A tape cutter's air cylinder hangs beside a moving side plate, and needs a bracket to hang from. Datum: the side plate's outer face, on the cutter's centre line, level with the cylinder's top.

- Side plate: two M4 screws come through it, 13 mm to each side of the centre line and 6 mm above the datum.
- Cylinder: 40 mm wide, body from 5.5 to 61.5 mm out from the side plate. Two M3 screws come up through it, on the centre line, 14.5 and 52.5 mm out.
- Above: a fixed plate passes 19 mm over the datum at the top of the stroke.

The blade works 64 mm below the datum. Its cutting force, up to 60 N, pulls the cylinder away from the side plate. Everything travels 59 mm up and down every 8 s. Twenty a year.

A plain block is enough: 61.5 x 40 x 12 mm, milled from 6061-T6 and anodised. It covers the cylinder's full width and ends level with its tail. Its top stays 7 mm below the fixed plate.

The joint to the side plate decides whether it holds. The blade force tips the bracket about its top edge, 76 mm above the cut, while the screws sit only 6 mm below that edge. They carry 60 x 76 / 6 = 760 N, or 380 N each, well below the roughly 3 kN to which an M4 is tightened.

Both M4 threads are in the end face, 8.5 mm deep. The two M3 threads go right through the 12 mm thickness, so chips fall out of them. At 80 g the block adds little to the moving mass.

The part in build123d (millimetres):

```python
"""Cutter bracket. The brief's datum lies at x = -21, y = 36, z = 261; z is up, and the bracket runs out from the side plate toward -x."""

import math
from copy import copy
from itertools import product as every
from build123d import *

UP, DOWN, RIGHT, LEFT, REAR, FRONT = (0, 0, 1), (0, 0, -1), (1, 0, 0), (-1, 0, 0), (0, 1, 0), (0, -1, 0)
HERE, CUT = Location(), Mode.SUBTRACT
PITCH = {3: 0.5, 4: 0.7, 5: 0.8, 6: 1, 8: 1.25, 12: 1.75, 16: 1.5, 22: 1.5, 24: 1.5}
LENGTHS = (5, 6, 8, 10, 12, 14, 16, 20, 25, 30, 35, 40, 45, 50, 55, 60)
DRILL_POINT = math.tan(math.radians(20))  # height of a 140 degree point over its radius


def pm(half, middle=0):
    return (middle - half, middle + half)


def grid(*axes):
    return list(every(*(a if isinstance(a, (tuple, list)) else (a,) for a in axes)))


def facing(spot, way, across=None):
    """A place at spot, with its z along way and its x along across."""
    return Location(Plane(spot, x_dir=across, z_dir=way))


class Bolts:
    """Like screws through a piece that is thick. Spots lie on the joint face, and way points to the heads.
    into: thickness of a piece that is tapped through; deep: the most thread that a screw may take."""

    def __init__(self, head, d, thick, way, spots, sunk=False, into=None, deep=None):
        self.head, self.d, self.thick, self.into = head, d, thick, into
        self.sunk = d + 0.5 if sunk is True else float(sunk)
        self.grip = thick - self.sunk
        self.length = max(n for n in LENGTHS if n - self.grip <= (deep or min(into or 2 * d, 2 * d)) + 0.01)
        self.thread = math.ceil(2 * (self.length - self.grip + 1.5 * PITCH[d])) / 2
        self.seats = [facing(spot, way) for spot in spots]

    def on(self, *places):
        other = copy(self)
        other.seats = [place * own for place in places for own in self.seats]
        return other

    def only(self, *numbers):
        other = copy(self)
        other.seats = [self.seats[k] for k in numbers]
        return other


def caps(*a, **k):
    return Bolts("Cap", *a, **k)


def block(x, y, z, mode=Mode.ADD):
    with Locations((min(x), min(y), min(z))):
        Box(abs(x[1] - x[0]), abs(y[1] - y[0]), abs(z[1] - z[0]), align=Align.MIN, mode=mode)


def turned(profile, places=(HERE,), mode=Mode.ADD):
    """Revolves (radius, z) corners about the z of each place."""
    section = Face(Wire.make_polygon([(r, 0, z) for r, z in profile]))
    with Locations(*places):
        add(Solid.revolve(section, 360, Axis.Z), mode=mode)


def tap(*sets):
    """Tapped holes; a blind one is drilled deeper than its thread."""
    for b in sets:
        r, core, floor = b.d / 2, (b.d - PITCH[b.d]) / 2, b.thread + math.ceil(4 * PITCH[b.d]) / 2
        end = [(r, -b.into), (0, -b.into)] if b.into else [(r, -b.thread), (core, -b.thread), (core, -floor), (0, -floor - core * DRILL_POINT)]
        turned([(0, 0), (r, 0), *end], b.seats, CUT)


def point(place, spot=(0, 0, 0)):
    return [round(v, 3) + 0.0 for v in (place * Pos(*spot)).position]


def heading(place, way=UP):
    return [round(v, 5) + 0.0 for v in (place * Pos(*way)).position - place.position]


PISTON = 6
NOSE_WALL = 5
REED = (3, 14)


class AirUnit:
    """A guided cylinder. It pushes along +z, its end plate's face is z = 0 when drawn in, and it is mounted on y = 0."""

    def __init__(self, bore, stroke, width, height, length, plate, screw, rods, rod_d, holes, table=0):
        self.bore, self.stroke, self.width, self.height, self.plate, self.screw = bore, stroke, width, height, plate, screw
        self.rods, self.rod_d, self.holes, self.table = rods, rod_d, holes, table
        self.nose, self.tail = -plate - 0.5, -plate - 0.5 - length
        self.port_y = height / 2 - (3 if table else 0)
        self.port_z = (self.nose - 7, self.tail + 7)
        self.mount_z = (self.nose - 14, self.tail + 14) if table else (self.nose - 9, self.tail + 9)
        self.newtons = round(0.5 * len(rods) * math.pi * bore**2 / 4)  # at 0.5 MPa

    def mounting(self, plate_t):
        """A slide table is screwed from behind, a twin-rod cylinder through its body."""
        if self.table:
            return caps(self.screw, plate_t, FRONT, grid(pm(self.width / 2 - self.screw - 0.5), 0, self.mount_z), sunk=True)
        return caps(self.screw, self.height, REAR, grid(0, 0, self.mount_z), sunk=5, into=plate_t)

    def tooling(self, thick, sunk=False, screws=caps):
        return screws(self.screw, thick, UP, grid(pm(self.holes[0]), self.holes[1], 0), sunk=sunk, into=self.plate)

    def groove(self, side):
        """The middle of a switch groove, as (x, y)."""
        return (side * (self.width - REED[0]) / 2, self.height - 3.5) if self.table else (side * (self.width / 2 - 3), self.height - REED[0] / 2)

    def switches(self):
        """Where its two reed switches start: each lies over the piston at one end of the stroke."""
        out = self.nose - NOSE_WALL - (PISTON + REED[1]) / 2
        return [(*self.groove(1), out - self.stroke), (*self.groove(-1), out)]


CUT_TWIN = AirUnit(8, 30, 40, 20, 56, 5, 3, pm(10), 4, (4, 10))
WIDTH, DEPTH = 1020, 700
PROFILE = 40
FRAME_Z = (100, 520)
DECK_T = 15
DECK_Z = FRAME_Z[1] + DECK_T
HALF = PROFILE / 2
MID_Z = sum(FRAME_Z) / 2
BACK_T = 3
GUSSET_OUT = 18
PANEL_IN = HALF - GUSSET_OUT
LEFT_PANEL = facing((-WIDTH / 2 + PANEL_IN, DEPTH / 2, MID_Z), LEFT, FRONT)
RIGHT_PANEL = facing((WIDTH / 2 - PANEL_IN, DEPTH / 2, MID_Z), RIGHT, REAR)
REAR_PANEL = facing((0, DEPTH - PANEL_IN, MID_Z), REAR, LEFT)
BACK = facing((0, DEPTH - PROFILE - BACK_T, MID_Z), FRONT, RIGHT)  # x right, y up, z out of the plate
DIN_Y = 105
DUCT_Y = 0
DUCT_W = 40
DUCT_H = 60
DUCT_PITCH = 20
ON_RAIL = {  # x, width, height, depth
    "Breaker": (340, 54, 82, 70), "Mains filter": (280, 52, 90, 62), "Contactor": (220, 54, 78, 86), "Safety relay": (160, 48, 100, 112),
    "Power supply": (90, 64, 124, 113), "Fuse block": (30, 32, 72, 58), "PLC": (-80, 180, 90, 75), "Terminal strip": (-280, 210, 60, 48)}
LOW_ROW_Y = -50
EARTH_STUD = (6.5, 1, 8)
LINE_Y = 190
DECK = Pos(0, LINE_Y, DECK_Z)
PLATE_T = 12
HEAD_X = 70
HEAD = DECK * Pos(HEAD_X, 0)
HEAD_STROKE = 59
CYLINDER_TOP = 477
CYLINDER_D = 22
CHEEK_IN = 14
LEFT_CHEEK_T = 7
LEFT_OUT = -CHEEK_IN - LEFT_CHEEK_T
BAR_Z = (261, 280)
CUTTER_Y = 36
CUTTER = facing((LEFT_OUT, CUTTER_Y, BAR_Z[0]), RIGHT, FRONT)
EJECTOR_Y = (62, 76)
EJECTOR_Z = (355, 425)
CUTTER_BRACKET_BOLTS = caps(4, LEFT_CHEEK_T, RIGHT, grid(LEFT_OUT, (23, 49), BAR_Z[0] + 6))
CUTTER_BOLTS = CUT_TWIN.mounting(PLATE_T)
HEAD_PISTON = CYLINDER_TOP - 22
LUG_END = (0, 18, 3)
PANEL_EARTHS = [panel * facing((x, 60, 0), DOWN, RIGHT) for panel, x in ((LEFT_PANEL, -100), (RIGHT_PANEL, 100), (REAR_PANEL, 380))]
BAND_Z = (HEAD_PISTON - 15, HEAD_PISTON - HEAD_STROKE - 12)
CABLES = []
FREE_TERMINALS = grid(list(range(-380, -219, DUCT_PITCH)), (13, 19, 25, 31))
LEAD = (2.6, "#d4d4d0 rubber")
EARTH_WIRE = (3, "#9cb82c plastic")


def at(spot, way=None, body="frame", place=DECK):
    return [body, Vector(point(place, spot)), Vector(heading(place, way)).normalized() if way else None]


def via(*spots, body="frame"):
    return [at(spot, body=body) for spot in spots]


def aimed(way):
    """Where no direction is given, a cable runs halfway between those of the spans on either side."""
    spans = [(b[1] - a[1]).normalized() for a, b in zip(way, way[1:])]
    return [[body, spot, aim or (spans[max(k - 1, 0)] + spans[min(k, len(spans) - 1)]).normalized()] for k, (body, spot, aim) in enumerate(way)]


def cable(kind, *ways):
    through = [[body, [round(v, 1) for v in spot], [round(v, 3) for v in aim]] for body, spot, aim in aimed(sum(ways, []))]
    CABLES.append({"d": kind[0], "finish": kind[1], "through": through})


def band(d, place, way=DOWN):
    return [at((-d / 2 - 4, 0, -7 if way == DOWN else 15), way, place=place)]


def from_lug(place, body="frame", lift=0):
    return [at(LUG_END, REAR, body, place * Pos(0, 0, lift))]


def terminal(name, x, z=22):
    """From the duct, through one of its slots, into a device above or below it."""
    side, y = (1, DIN_Y - ON_RAIL[name][2] / 2) if name in ON_RAIL else (-1, LOW_ROW_Y)
    return [at((x, DUCT_Y + side * (DUCT_W / 2 - 4), z), (0, side, 0), place=BACK), at((x, y, z), (0, side, 0), place=BACK)]


def into_duct(name, x, z=22):
    return [at((x, DUCT_Y - 8, DUCT_H + 25), DOWN, place=BACK), *terminal(name, x, z)]


def next_input():
    return into_duct("Terminal strip", *FREE_TERMINALS.pop(0))


EJECTOR_FOOT, JUNCTION_FOOT = ([[at((x, y, EJECTOR_Z[0]), UP, place=HEAD)] for x, y in grid((-61, -54), ys)] for ys in (sum(EJECTOR_Y) / 2, (83, 88, 93)))
UNDER_COVER = [[at((x, 48, 279), REAR), at((x, y, 305), UP)] for x, y in ((16, 67), (11, 76), (6, 76))]
for z, way, foot in zip(BAND_Z, UNDER_COVER[1:], (3, 0)):
    cable(LEAD, band(CYLINDER_D, HEAD * Pos(0, 0, z)), via((36, -4, z - 24), (10, 6, z - 58), (5, 22, 296)), way, JUNCTION_FOOT[foot])
for place, way in zip(PANEL_EARTHS, ([(-470, 470, 310)], [(470, 460, 320), (300, 480, 400), (-150, 500, 370)], [(-400, 686, 316), (-427, 662, 302), (-420, 590, 298)])):
    cable(EARTH_WIRE, from_lug(place, lift=EARTH_STUD[1]), [at(spot, place=HERE) for spot in way], next_input())


def joint(name, kind, on, place, way, reach=None, **more):
    """The body that moves has the joint's name."""
    return {"name": name, "type": kind, "on": on, "moves": name, "at": point(place), "axis": heading(place, way), **({"range": reach} if reach else {}), **more}


def stroke(name, on, u, place, out=0):
    return joint(name, "slide", on, place * Pos(0, u.height / 2), UP, [-out, u.stroke - out])


with BuildPart() as part:
    block((LEFT_OUT + CUT_TWIN.tail, LEFT_OUT), pm(CUT_TWIN.width / 2, CUTTER_Y), (BAR_Z[0], BAR_Z[0] + PLATE_T))
    tap(CUTTER_BRACKET_BOLTS, CUTTER_BOLTS.on(CUTTER))

result = part.part
```
